In a hoist's overload clutch a nut loads a large disc spring, but the nut is too small to reach it. This ring goes between them and keeps the spring central.

Everything lies on one axis. Count from the plane where the spring's inner edge rests:

- Spring: 100 mm outside, 51 mm bore, 3.5 mm thick. A flat steel plate carries its outer edge, 5.1 mm below the plane as set, and only 3.5 mm below if the spring is pressed flat.
- Nut side: a tab washer, 38 mm across, presses on the ring. The washer may lie at most 2.8 mm above the plane, or the nut runs off its thread.
- Middle: an M30 x 1.5 threaded sleeve passes through.

The force is 8.7 kN as set and up to 13.1 kN. It is steady, since the clutch rarely slips. The ring lives in grease. Make it for 12,000 clutches a year.

The thrust enters at 19 mm radius at most and leaves at about 25.5 mm, so the ring is bent like a dished washer. Only 2.8 mm is free above the spring, but there is room inside its bore, and I put the steel there.

A 2 mm flange, 58 mm across, rests on the spring's inner edge. Below it a pilot of 50.4 mm reaches 3.2 mm into the bore and centres the spring with 0.3 mm of play on each side. Where the load crosses, the ring is thus 5.2 mm thick. A flat 2 mm ring would see (5.2 / 2)² = 6.8 times the bending stress.

Even with the spring pressed flat, the pilot stays 0.3 mm off the plate. The 30.2 mm bore slides over the thread.

It is turned from 42CrMo4 bar that is already tempered, so it has its strength without heat treatment afterwards, which could warp it.

The model, in CadQuery:

```python
"""Spring seat. Centres the disc spring, and takes the nut's thrust out to its inner edge."""

import cadquery as cq

CLUTCH_HUB_D = 30
CLUTCH_SPRING, SPRING_SEAT_D, SPRING_SEAT_T, SPRING_PILOT = (51, 100, 3.5), 58, 2, 3.2  # disc spring B 100, DIN 2093
LEAD = 0.5

SPRING_SEAT_BORE = CLUTCH_HUB_D + 0.2

pilot = (
    cq.Workplane("XY")
    .circle((CLUTCH_SPRING[0] - 0.6) / 2)
    .extrude(-SPRING_PILOT)
    .faces("<Z")
    .edges()
    .chamfer(LEAD)
)

result = (
    cq.Workplane("XY")
    .circle(SPRING_SEAT_D / 2)
    .extrude(SPRING_SEAT_T)
    .faces(">Z")
    .edges()
    .chamfer(LEAD)
    .union(pilot)
    .faces(">Z")
    .workplane(origin=(0, 0, 0))
    .hole(SPRING_SEAT_BORE)
)
```
